A tilting rotary table stands on a mill. This part joins its two supports to the mill's table and keeps them in line. Positions are from the faceplate's axis: x along the tilt axis, y across.

- Motor housing: foot 122 × 292 mm centred at x 250. Four M12 screws come from above at x 205 and 295, y ±129; two 8 mm dowels at x 250, y ±105.
- Tail riser: 46 × 180 mm at x -205. M10 threads in its sole at y ±24 and ±72; 8 mm dowels at y ±48.
- Both stand on one plane, 195 mm below the tilt axis. The axis may be 250 mm above the mill's table at most.
- The cradle sweeps a radius of 200.3 mm about that axis, passing 195 mm only within x ±46.
- Mill: 18 mm keys in the middle T-slot, M12 T-bolts 100 mm either side.
- Room: 750 × 340 mm.
- Load: 180 kg, and 2.6 kN m about the tilt axis.
- Flood coolant. 200 a year.

The two supports need one flat plane and the mill another, so I use plate: S235, plasma-cut from 30 mm and milled and ground to 24. A casting would need a pattern for a part that is flat anyway.

- The cradle dips 5.3 mm below the mounting plane. A 150 × 130 window lets it through, and coolant drains into the mill's middle T-slot.
- A second window, 84 × 130, under the motor housing saves 2 kg.
- At 24 thick, the M12 threads go right through, and the M10 heads sink 10.6 from below with 13.4 left under them.
- Three pairs of 14 mm slots take the T-bolts at x -120, 155 and 342, so the motor housing has a pair on each side. The slots run across, 32 long, to allow for the mill's slot spacing.
- Two 18 mm keyways, 478 apart, set the direction.
- The tail end narrows to 200, as the riser is only 180 wide.

The part in CadQuery (millimetres):

```python
"""Base."""

import math
import cadquery as cq

PITCH = {3: 0.5, 4: 0.7, 5: 0.8, 6: 1, 8: 1.25, 10: 1.5, 12: 1.75}
TAP_DRILL = {3: 2.5, 4: 3.3, 5: 4.2, 6: 5, 8: 6.8, 10: 8.5, 12: 10.2}
CLEARANCE = {3: 3.4, 4: 4.5, 5: 5.5, 6: 6.6, 8: 9, 10: 11, 12: 13.5}
COUNTERBORE = {3: (6.5, 3.3), 4: (7.5, 4.3), 5: (9.5, 5.4), 6: (11, 6.5), 10: (18, 10.6)}
DRILL_POINT = 140
LEAD = 1

BASE_T = 24
BASE_X0, BASE_X1, BASE_W, BASE_CORNER = -240, 365, 304, 15
BASE_NOSE_W, BASE_TAPER_X = 200, -110
WINDOW, WINDOW_CORNER = (150, 130), 17  # the cradle swings into it, and the mill's middle T-slot drains it
DRIVE_WINDOW_L = 84  # a second one saves weight under the housing
HOLD_DOWN_X, HOLD_DOWN_Y, HOLD_DOWN_SLOT = (-120, 155, 342), 100, (32, 14)  # for M12 T-bolts, a pair on each side of the housing
KEYWAY_X, KEYWAY, KEYWAY_DEPTH = (-150, 328), (50, 18), 6  # 18 H7 for the mill's keys
HOUSING_X = 189
HOUSING_L = 122
FOOT_SCREW_Z, FOOT_SCREW_Y, FOOT_DOWEL_Y = (16, 106), 129, 105
TAIL_X = -186
TAIL_L = 38
TAIL_MID_X = TAIL_X - TAIL_L / 2
RISER_SCREW_Y, RISER_DOWEL_Y = (-72, -24, 24, 72), 48


def blind_hole(d, depth, core, drilled):
    """A finished bore and the drilled pilot beyond it, down from the origin."""
    r, pilot_r = d / 2, core / 2
    point = pilot_r / math.tan(math.radians(DRILL_POINT / 2))
    return (
        cq.Workplane("XZ")
        .polyline([(0, 0), (r, 0), (r, -depth), (pilot_r, -depth), (pilot_r, -drilled), (0, -drilled - point)])
        .close()
        .revolve(360, (0, 0, 0), (0, 1, 0))
    )


FOOT_SPOTS = [(z, side * FOOT_SCREW_Y) for z in FOOT_SCREW_Z for side in (1, -1)]
DOWEL_D = 8
DOWEL_L = 20
BASE_SLOTS = [(x, side * HOLD_DOWN_Y) for x in HOLD_DOWN_X for side in (1, -1)]
BASE_DOWELS = [
    (x, side * y)
    for x, y in ((HOUSING_X + HOUSING_L / 2, FOOT_DOWEL_Y), (TAIL_MID_X, RISER_DOWEL_Y))
    for side in (1, -1)
]
BASE_WINDOWS = [(0, WINDOW[0]), (HOUSING_X + HOUSING_L / 2, DRIVE_WINDOW_L)]

edge = [(BASE_X0, -BASE_NOSE_W / 2), (BASE_TAPER_X, -BASE_W / 2), (BASE_X1, -BASE_W / 2)]
base = (
    cq.Workplane("XY")
    .polyline(edge + [(x, -y) for x, y in edge[::-1]])
    .close()
    .extrude(BASE_T)
    .edges("|Z")
    .fillet(BASE_CORNER)
    .faces(">Z")
    .edges()
    .chamfer(LEAD)
)

for x, length in BASE_WINDOWS:
    window = (
        cq.Workplane("XY", origin=(x, 0, 0))
        .rect(length, WINDOW[1])
        .extrude(BASE_T)
        .edges("|Z")
        .fillet(WINDOW_CORNER)
    )
    base = base.cut(window)

base = base.cut(cq.Workplane("XY").pushPoints(BASE_SLOTS).slot2D(*HOLD_DOWN_SLOT, 90).extrude(BASE_T))
base = base.cut(cq.Workplane("XY").pushPoints([(x, 0) for x in KEYWAY_X]).slot2D(*KEYWAY).extrude(KEYWAY_DEPTH))

# housing screws
base = (
    base.copyWorkplane(cq.Workplane("XY", origin=(0, 0, BASE_T)))
    .pushPoints([(HOUSING_X + z, y) for z, y in FOOT_SPOTS])
    .hole(12)
)

# dowels
dowel_hole = blind_hole(DOWEL_D, DOWEL_L / 2, DOWEL_D - 0.2, DOWEL_L / 2 + 1.5)
for x, y in BASE_DOWELS:
    base = base.cut(dowel_hole.translate((x, y, BASE_T)))

# riser screws
underside = cq.Plane(origin=(0, 0, 0), xDir=(1, 0, 0), normal=(0, 0, -1))
base = (
    base.copyWorkplane(cq.Workplane(underside))
    .pushPoints([(TAIL_MID_X, y) for y in RISER_SCREW_Y])
    .cboreHole(CLEARANCE[10], *COUNTERBORE[10])
)

# key screws
key_hole = blind_hole(6, 12, TAP_DRILL[6], 12 + 2 * PITCH[6]).rotate((0, 0, 0), (1, 0, 0), 180)
for x in KEYWAY_X:
    base = base.cut(key_hole.translate((x, 0, KEYWAY_DEPTH)))

result = base
```
